Leaking packs drip through the gap round the robot's turning plate, right above the circuit boards and motor drives in the nose. Keep that off them.

Datum: robot centre on the floor, x aft, mm. The gap is a ring of radius 362 to 366, some 310 high. The electronics cover x=−392 to −256, y=±245. Beside them stands the covered 48 V distribution block, at x=−334 to −274 and y=250 to 294, with its cables entering from above. Four pillars with M5 threads end at a height of 238, at (−360,±233) and (−288,±233).

A skirt on the plate comes down to 246, so your piece and its screws must stay under that. In front, brackets stand at x=−409 between y=±138 and ±162, and the fascia's wall at x=−413. Behind, a switch bar begins at x=−254. An Ethernet socket for a 22 mm panel hole belongs at (−397,27), facing up. 300 a year; light, and off in a minute.

Only 8 mm lie between the pillars and the skirt, so there is no height for a pitched roof. I use a flat sheet of 2 mm aluminium, laser-cut, with four 5.5 mm holes. With low button heads it stays about 3 mm under the skirt.

It reaches past the electronics, to y=−250 on one side and y=300 on the other. Out to y=±250 the gap lies between x=−262 and −366, and the sheet runs from −256 to −412, so every drip from the gap there lands on it. Farther out the gap leaves the sheet over its rear edge, 18 mm behind the distribution block.

The front edge slants back toward both sides, to follow the fascia and pass behind the brackets. Beyond y=−215 it leaves the front corner of the electronics' tray bare, by 12 mm at y=−245, and on the other side by less than 2 mm; no drive or board stands there. The socket sits in a 22.3 mm hole in the same sheet and needs no bracket of its own.

A flat sheet without a rim sheds drips over its edges. An edge at y=250 would run straight above the flank of the distribution block, so drips could fall on its cover and run down its cables to live terminals. So the sheet reaches y=300 on that side, from x=−256 to −378: 6 mm past the block, over all its cables to the drives, and still 8 mm clear of the fascia. The block's two feed cables come from behind, outside the sheet, and one passes under the gap. Each needs a loop that hangs lower than its terminal, so that water drips off there. Whether a larger spill finds its way back underneath is to be tested.

The model, in build123d:

```python
"""Drip roof. It keeps what falls through the gap round the top plate off the boards and drives. Its underside is z = 0, which lies 238 over the floor; x and y are the robot's."""

from build123d import *

def four(x, y):
    return [(-x, -y), (-x, y), (x, -y), (x, y)]


def about(centres, pattern):
    return [(x + u, y + v) for x, y in centres for u, v in pattern]


CLEARANCE = {3: 3.4, 4: 4.5, 5: 5.5, 6: 6.6, 8: 9}
PANEL_HOLE = 22.3
TRAY_X = -324
TRAY_SCREWS = four(36, 233)
ROOF_T = 2
ROOF_EDGE = [(-256, 250), (-378, 250), (-404, 185), (-412, 45)]
BLOCK_EDGE = [(-256, 300), (-378, 300)] + ROOF_EDGE[2:]  # on this side it also covers the distribution block
DATA_SOCKET = (-397, 27)


def rounded(points, radius, plane=Plane.XY):
    with BuildSketch(plane) as outline:
        Polygon(*points, align=None)
        fillet(outline.vertices(), radius)
    return outline.sketch


def holes(points, d, plane=Plane.XY, reach=60):
    """Through holes square to a plane."""
    with Locations(plane), Locations(*points):
        Cylinder(d / 2, 2 * reach, mode=Mode.SUBTRACT)


with BuildPart() as roof:
    extrude(rounded([(x, -y) for x, y in ROOF_EDGE[::-1]] + BLOCK_EDGE, 6), ROOF_T)
    holes(about([(TRAY_X, 0)], TRAY_SCREWS), CLEARANCE[5])
    holes([DATA_SOCKET], PANEL_HOLE)

result = roof.part
```
